In a robot arm, this bracket holds a servo module crosswise on the end of the link below. Its origin is the middle of that link's end face, z up, with the module's axis along x at z = 33.
- Link end: pilot 29.95 mm across and 2 mm high, eight M3 threads on a 42 mm circle.
- Module: 54 mm square, with M3 threads in both flanks at x = ±28, z = 15 and 51. It must lie flat.
- Its plugs fill 6 mm along x by 23 mm along z at x = 5, and 5.4 by 10.4 mm at x = 12.5, both centred on z = 33. They face +y in one joint and −y in the other.
- A cable clip needs an M3 thread in the +y flank at x = 26, z = 3.
- The next link's crossbar swings round the module, 44 mm from its axis; its screw heads come within 41.5 mm. Upright, it spans y = −58 to −2. It swings at most 90° toward −y and 135° toward +y.
- Peak torque about the module's axis: 66 N m.
- Four a year.

A U-shaped channel grips the module on both flanks and stays open above for fitting. It is milled from 6061 aluminium, 68 mm long.

The channel is 54.1 mm wide, 0.1 mm over the case, with 0.8 mm lead-ins at the top so that the module starts easily. The floor is 6 mm. Its eight screw heads sink 3.2 mm, so the module lies flat on it. At 66 N m the worst of these screws pulls 66 000 × 21 / (8 × 21² / 2) = 786 N.

The walls are about 4 mm thick and end at z = 56, 5 mm above the upper screws. Their top corners are then 38.6 mm from the module's axis, 2.9 mm inside the path of the crossbar's screw heads. The lower corners are 45.3 mm out, beyond the crossbar's face, but its swing ends short of them: at 135° its near edge is at y = (44 + 2) × sin 45° = 32.5, 1.5 mm off the wall.

A 25 mm window in each wall, centred at x = 5, clears the plugs, whose farthest corner is 11.9 mm out. With a window on both sides, one piece serves both joints. The clip's thread goes into the edge of the floor, where there is depth for 7.5 mm.

The part in FreeCAD (millimetres):

```python
"""Saddle. Holds a pitch module across the link below it."""

import FreeCAD as App
import Part
from FreeCAD import Vector
from math import cos, radians, sin


class Large:
    """Faces of the 54 mm servo modules, and what is bolted to them."""
    side, circle, pilot, across = 54, 42, 30, 18
    floor, window = 6, 25


ROW = 28
SOCKET_SHIFT = 5
SADDLE_LEN, SADDLE_WALL, SADDLE_RIM, SADDLE_PLAY, SADDLE_LEAD_IN = 68, 4, 5, 0.1, 0.8
CBORE_D, CBORE_H = 6, 3.2
SADDLE_CLIP_AT = 26
CLEAR = {3: 3.4, 4: 4.5, 6: 6.6}
PITCH = {3: 0.5, 4: 0.7, 6: 1}
TAP_DEPTH = {3: 7.5, 4: 9}
Y = Vector(0, 1, 0)
Z = Vector(0, 0, 1)


def at(point, normal=Z):
    """A place on a face; its z points out of the face."""
    return App.Placement(Vector(*point), App.Rotation(Z, normal))


def ring(d, count, start=0):
    return [(d / 2 * cos(radians(start + k * 360 / count)), d / 2 * sin(radians(start + k * 360 / count))) for k in range(count)]


def drill_depth(d, depth):
    return depth + 2 * PITCH[d]


def bore(d, depth):
    """A cylinder from the origin down."""
    return Part.makeCylinder(d / 2, depth, Vector(0, 0, -depth))


def tapped(d, depth):
    """What a drill and a tap take out of a blind hole."""
    return bore(d, depth).fuse(bore(d - PITCH[d], drill_depth(d, depth))).removeSplitter()


def disc_holes(m, count=8, start=0):
    return [at((x, y, m.floor)) for x, y in ring(m.circle, count, start)]


def saddle_height(m):
    return m.floor + m.side / 2 + m.across + SADDLE_RIM


def saddle_holes(m):
    return [at((row * ROW, s * (m.side / 2 + SADDLE_WALL), m.floor + m.side / 2 + k * m.across), Y * s) for s in (-1, 1) for row in (-1, 1) for k in (-1, 1)]


def saddle_windows(m):
    """The module's plugs are reached through these."""
    return [at((SOCKET_SHIFT, s * (m.side / 2 + SADDLE_WALL), m.floor + m.side / 2), Y * s) for s in (-1, 1)]


SADDLE_CLIP_TAP = at((SADDLE_CLIP_AT, Large.side / 2 + SADDLE_WALL, Large.floor / 2), Y)
m = Large
taps = (SADDLE_CLIP_TAP,)

# U profile, with the lead-in at the top of the walls
outer = m.side / 2 + SADDLE_WALL
inner = (m.side + SADDLE_PLAY) / 2
top = saddle_height(m)
profile = [
    (-outer, 0),
    (outer, 0),
    (outer, top),
    (inner + SADDLE_LEAD_IN, top),
    (inner, top - SADDLE_LEAD_IN),
    (inner, m.floor),
    (-inner, m.floor),
    (-inner, top - SADDLE_LEAD_IN),
    (-inner - SADDLE_LEAD_IN, top),
    (-outer, top),
]
points = [Vector(-SADDLE_LEN / 2, y, z) for y, z in profile]
saddle = Part.Face(Part.makePolygon(points + points[:1])).extrude(Vector(SADDLE_LEN, 0, 0))

saddle = saddle.cut(Part.makeCylinder(m.pilot / 2, m.floor + 2, Vector(0, 0, -1)))

screw = bore(CLEAR[3], m.floor + 1).fuse(bore(CBORE_D, CBORE_H)).removeSplitter()
for place in disc_holes(m):
    saddle = saddle.cut(screw.transformed(place.toMatrix()))
for place in saddle_holes(m):
    saddle = saddle.cut(bore(CLEAR[3], SADDLE_WALL).transformed(place.toMatrix()))
for place in saddle_windows(m):
    saddle = saddle.cut(bore(m.window, SADDLE_WALL).transformed(place.toMatrix()))
for place in taps:
    saddle = saddle.cut(tapped(3, TAP_DEPTH[3]).transformed(place.toMatrix()))

result = saddle.removeSplitter()
Part.show(result)
```
